Needed: the finger grip on a drinking water faucet's handle, 20,000 a year. It sticks out from the round handle, and a quarter turn opens the water.

- Handle: stainless, 27 mm across, with a round socket 8.0 mm wide and 6 mm deep. The socket's floor is 7.5 mm from the axis that the handle turns on.
- The valve may need 0.6 N m to turn; the finger force at the tip must stay under 15 N.
- The tip may sweep a radius of up to 60 mm.
- It must survive a 100 N knock at the tip.
- Wet hands and kitchen cleaners; it has to match polished stainless steel.

0.6 N m at under 15 N needs a radius above 40 mm. The tip is set at 50 mm, which asks for 12 N and stays inside the 60 mm sweep.

A plain round bar is enough. At 8 mm across, the 100 N knock bends it where it leaves the handle, 36.5 mm from the tip: 3650 N mm on 50 mm³ is 73 MPa, well within what stainless 304 bears.

The last 6 mm are turned down to 7.95 mm, which leaves a thin gap in the socket for braze. Brazing gives a joint that can't work loose and has no crevice to hold dirt. The visible part keeps the full 8 mm. Both ends have a 0.4 mm chamfer: one finds the socket, the other spares the finger. Turning and polishing finish it.

The model, in CadQuery:

```python
"""Lever."""

import cadquery as cq

LEVER_D = 8
LEVER_TOP = 50
LEVER_FOOT = 7.5
LEVER_IN = 6
BRAZE = 0.05

lever = (
    cq.Workplane("XY", origin=(0, 0, LEVER_FOOT))
    .circle((LEVER_D - BRAZE) / 2)
    .extrude(LEVER_IN)
    .faces(">Z")
    .workplane()
    .circle(LEVER_D / 2)
    .extrude(LEVER_TOP - LEVER_FOOT - LEVER_IN)
    .faces("<Z or >Z")
    .edges()
    .chamfer(0.4)
)

result = lever
```
